Track rollers hang below a carriage plate, and something has to hold each at its height.
- The distance from the plate's underside to the roller's inner ring is 23 mm.
- The roller is 40 mm across and its inner ring 12 mm inside, 19 mm outside. The outer ring turns and must stay free.
- A pin with an 11.98 mm shank runs through and clamps everything with about 8 kN.
- At two of the four places the plate has a 22 mm bore round an adjusting bush, whose axis lies 0.75 mm from the pin's. The bush ends 0.3 mm short of the plate's underside. The clamp force must reach the plate, not the bush.
- The track pushes up or down on the roller with up to 1,000 N, 20 mm from the pin's axis.
- 800 a year, for indoor machines.

The two ends have opposite needs: a small face at the roller and a broad one at the plate. So the spacer is a stepped ring, turned from 6061-T6 bar.

At the roller a nose 18 mm across and 3 mm high touches only the 19 mm inner ring. Its area round the 12.1 mm bore is 140 mm², so 8 kN press it with 57 MPa, well under the alloy's yield of about 240.

At the plate the diameter is 30 mm. Over the 22 mm bore, 0.75 mm off centre, it still overlaps the plate by 3.25 mm at the narrowest place.

The track's 1,000 N at 20 mm tilt the joint with 20 N m. A push away from the plate also takes up to 1,000 N off the clamp force, which leaves 7 kN on the nose. This smaller face would then begin to open at about 23 N m, so the joint stays closed. The bore clears the shank by 0.12 mm and the spacer slides on by hand. It is anodised black.

CAD program (CadQuery, mm):

```python
"""X roller spacer, drawn upside down: the plate's underside is at z = 0, and z points to the roller."""

import cadquery as cq

bore = 12
lift = 23
nose = 3
spacer = 30
head = 18

# From the plate to the nose, which bears on the roller's inner ring only
result = (
    cq.Workplane("XY")
    .circle(spacer / 2)
    .extrude(lift - nose)
    .faces(">Z")
    .workplane()
    .circle(head / 2)
    .extrude(nose)
    .faces(">Z")
    .workplane()
    .hole(bore + 0.1)
)
```
